An oil-filled transformer tank stands on two beams, one under each end, lying across its width. They keep the floor off the ground and take the anchor bolts.

Sizes run from the tank's middle (x lengthwise, y across) and from the beam's underside.

- Tank floor: flat, 540 mm wide in y, 60 mm up.
- Two ribs, 6 mm thick and 50 mm deep, butt against the beam's inner side at x = 328 mm, y = ±90 mm, with their tops level with the floor.
- Anchors: M12 with 24 mm washers, in 14 mm holes at x = 350 mm, y = ±330 mm. They are tightened from outside the tank.
- Under each anchor lies a sole plate 110 mm square, centred on y = ±330 mm.
- Load: half of 1,100 kg, or 5.4 kN, spread over the floor's width. On rollers it is carried only at y = ±330 mm.
- Outdoors for many years, -25 to 40 °C.
- 1,200 a year.

The beam has to hold the floor at 60 mm, give the ribs a flat face and leave the anchor bolts within reach. A 60 × 40 × 5 mm channel does all three. Its back faces inward for the ribs, and its open side faces out for the spanner.

I saw it from S235 channel, which welds readily to the tank, and paint it for outdoor use. The only other work is two 14 mm holes in the lower flange. They lie 22 mm from the back, so a 24 mm washer clears the web by 5 mm.

The length is 770 mm, which ends the beam level with the outer edges of the sole plates.

Rollers are the worst case, as each end then carries 2.7 kN at 330 mm from the middle. The moment there is 2,700 × (330 - 135) = 527,000 N·mm. On a section modulus of 11,850 mm³ that gives 44 MPa, far below the yield of 235 MPa.

CAD program (build123d, mm):

```python
"""Beam. Here x = 0 is its back, 328 mm from the tank's middle, and x runs outward; y and z are the brief's."""

from build123d import *

BEAM_H = 60
BEAM_W = 40
BEAM_T = 5
BEAM_L = 770
SOLE_SPAN = 660
ANCHOR_D = 14
ANCHOR_OUT = 22
STANDING = (Align.CENTER, Align.CENTER, Align.MIN)
SIDES = (-1, 1)


def outline(corners, plane=Plane.XZ):
    """A closed sketch through corners (u, v); a third number is that corner's radius."""
    with BuildSketch(plane) as sketch:
        Polygon(*[corner[:2] for corner in corners], align=None)
        for u, v, radius in (corner for corner in corners if len(corner) == 3):
            fillet(sketch.vertices().sort_by_distance((u, v, 0))[0], radius)
    return sketch.sketch


def channel(width, height, wall, plane):
    """A channel's section, its back on the upright axis."""
    return outline([(0, 0), (width, 0), (width, wall), (wall, wall), (wall, height - wall), (width, height - wall), (width, height), (0, height)], plane)


with BuildPart() as piece:
    extrude(channel(BEAM_W, BEAM_H, BEAM_T, Plane.XZ), BEAM_L / 2, both=True)
    with Locations([(ANCHOR_OUT, side * SOLE_SPAN / 2, 0) for side in SIDES]):
        Cylinder(ANCHOR_D / 2, BEAM_T, align=STANDING, mode=Mode.SUBTRACT)

result = piece.part
```
